- Holds a pair of angular contact bearings down in the housing of a linear actuator.
- Datum: the housing's inner face; z along the shaft, away from the bearings.
- Bearings: 26 mm outside, 16 mm long together, in a seat 16 mm deep, so they end level with the housing's face. Their outer ring's face runs from 21 to 26 mm in diameter; inner ring and seal must stay free.
- Through the middle turns a sleeve of 15.5 mm, which widens to 26 mm at z = 5.
- Motor windings begin at z = 4, outside a diameter of 37.6 mm. The recess is 48 mm across.
- Four M3 threads in the housing, on a 33 mm circle.
- Thrust toward +z: 3.2 kN peak, reversing as the actuator works.
- 5 a year.

What matters is that the ring presses on the bearing, and never on the housing first. A nose 0.3 mm high, 25.4 mm across, stands on the outer ring alone. The rest of the plate stays 0.3 mm clear of the housing, so small errors in the seat's depth don't loosen the pair.

Four M3 screws at only 0.6 N m clamp with about 0.6 / (0.2 x 0.003) = 1 kN each. The 4 kN together exceed the thrust of 3.2 kN, and the low torque spares the plate, which bridges the gap.

The plate is 3 mm thick and 42 mm across. Its top is at 3.3 mm, which leaves 0.7 mm to the windings; there is no room for raised heads, so the screws are countersunk. The 22 mm bore clears the turning sleeve and the seal. Turned from 7075, the ring gets nose and underside in one clamping, parallel to each other.

The model, in build123d:

```python
"""Bearing ring. The housing's inner face, the brief's datum, lies at z = 12 here (BEARING_TOP)."""

import math
from build123d import *

CLEAR = {3: 3.4, 4: 4.5, 5: 5.5, 6: 6.6, 10: 10.5}
SINK = 2.24  # countersink of ISO 10642, in diameters
HOUSING_LOW = -6
BEARING_D = 26
BEARING_WIDTH = 8
BEARING_LIP = 22
BEARING_LOW = HOUSING_LOW + 2
BEARING_TOP = BEARING_LOW + 2 * BEARING_WIDTH
RING_D, RING_THICK, RING_CIRCLE, RING_LIFT = 42, 3, 33, 0.3


def spot(point, outward):
    return Location(Plane(point, z_dir=outward))


def round_about(diameter, z, angles, up=1):
    return [spot((diameter / 2 * math.cos(math.radians(a)), diameter / 2 * math.sin(math.radians(a)), z), (0, 0, up)) for a in angles]


DIAGONALS = (45, 135, 225, 315)
RING_SCREWS = round_about(RING_CIRCLE, BEARING_TOP + RING_LIFT + RING_THICK, DIAGONALS)
RING = ((BEARING_LIP, BEARING_TOP), (BEARING_D - 0.6, BEARING_TOP), (BEARING_D - 0.6, BEARING_TOP + RING_LIFT), (RING_D, BEARING_TOP + RING_LIFT, 0.3),
        (RING_D, BEARING_TOP + RING_LIFT + RING_THICK, 0.3), (BEARING_LIP, BEARING_TOP + RING_LIFT + RING_THICK, 0.3))


def corners(section):
    """The radius and z of each corner of a half section, with its chamfers cut."""
    points, out = [(c[0] / 2, c[1]) for c in section], []
    for k, corner in enumerate(section):
        (r, z), size = points[k], corner[2] if len(corner) > 2 else 0
        for r1, z1 in (points[k - 1], points[(k + 1) % len(points)]) if size else ():
            length = math.hypot(r1 - r, z1 - z)
            out.append((r + (r1 - r) * size / length, z + (z1 - z) * size / length))
        if not size:
            out.append((r, z))
    return out


def half_section(section):
    with BuildSketch(Plane.XZ) as sketch:
        Polygon(*corners(section), align=None)
    return sketch.sketch


def bore(d, depth, mouth=0):
    """A plain hole from z = 0 down; mouth: the diameter of its 90 degree countersink."""
    with BuildPart() as hole:
        revolve(half_section(((0, -depth), (d, -depth), *(((d, (d - mouth) / 2), (mouth, 0)) if mouth else ((d, 0),)), (0, 0))), Axis.Z)
    return hole.part


with BuildPart() as ring:
    revolve(half_section(RING), Axis.Z)
    with Locations(*RING_SCREWS):
        add(bore(CLEAR[3], RING_THICK, 3 * SINK), mode=Mode.SUBTRACT)

result = ring.part
```
